Two of these are needed a year, one for each side of a floating turbine's hull, to carry a 2,000 mm length of rubber fender. The hull is a steel cylinder of 1,150 mm outside radius, and the piece lies along it, 12° below the level of its axis. The fender is 150 mm wide with a flat base 30 mm thick; M16 x 55 screws pass through it and a 6.35 mm strip at 200, 1,000 and 1,800 mm from the fore end. Boats push and rub on the fender, the place is wet with sea water, and the screws must come out again without harm to the watertight skin.

The skin mustn't be drilled, so the threads need metal of their own outside it. A length of S355 flat bar, sawn to 2,000 mm and welded to the hull, gives that without any forming.

The screw is 55 mm long, and rubber and strip take 36.35 mm of it. That leaves 18.65 mm to engage, more than one diameter. In a 25.4 mm bar the screw's end stops 6.7 mm short of the hull.

The bar is 101.6 mm wide, so it stays hidden under the 150 mm fender, with 24 mm of rubber over each edge. On a radius of 1,150 mm its edges stand only 1.1 mm off the skin, which a fillet weld bridges, so it isn't hollowed to fit. Three M16 holes are tapped right through.

CAD program (FreeCAD, mm):

```python
"""Short fender bar."""

import FreeCAD as App
import Part
from FreeCAD import Vector

T25 = 25.4
FENDER = (150, 120, 30, 70, 101.6)
SHORT_FENDER_L = 2000
FENDER_SCREW_END = 200
FENDER_SCREW_PITCH = 1200


def bores(points, d, z0, z1):
    return [Part.makeCylinder(d / 2, abs(z1 - z0), Vector(x, y, min(z0, z1))) for x, y in points]


def fender_screws(length):
    count = round((length - 2 * FENDER_SCREW_END) / FENDER_SCREW_PITCH + 0.4)
    return [FENDER_SCREW_END + k * (length - 2 * FENDER_SCREW_END) / count for k in range(count + 1)]


profile = FENDER
length = SHORT_FENDER_L

part = Part.makeBox(length, profile[4], T25, Vector(0, -profile[4] / 2, 0))
part = part.cut(bores([(x, 0) for x in fender_screws(length)], 16, 0, T25))

result = part
Part.show(result)
```
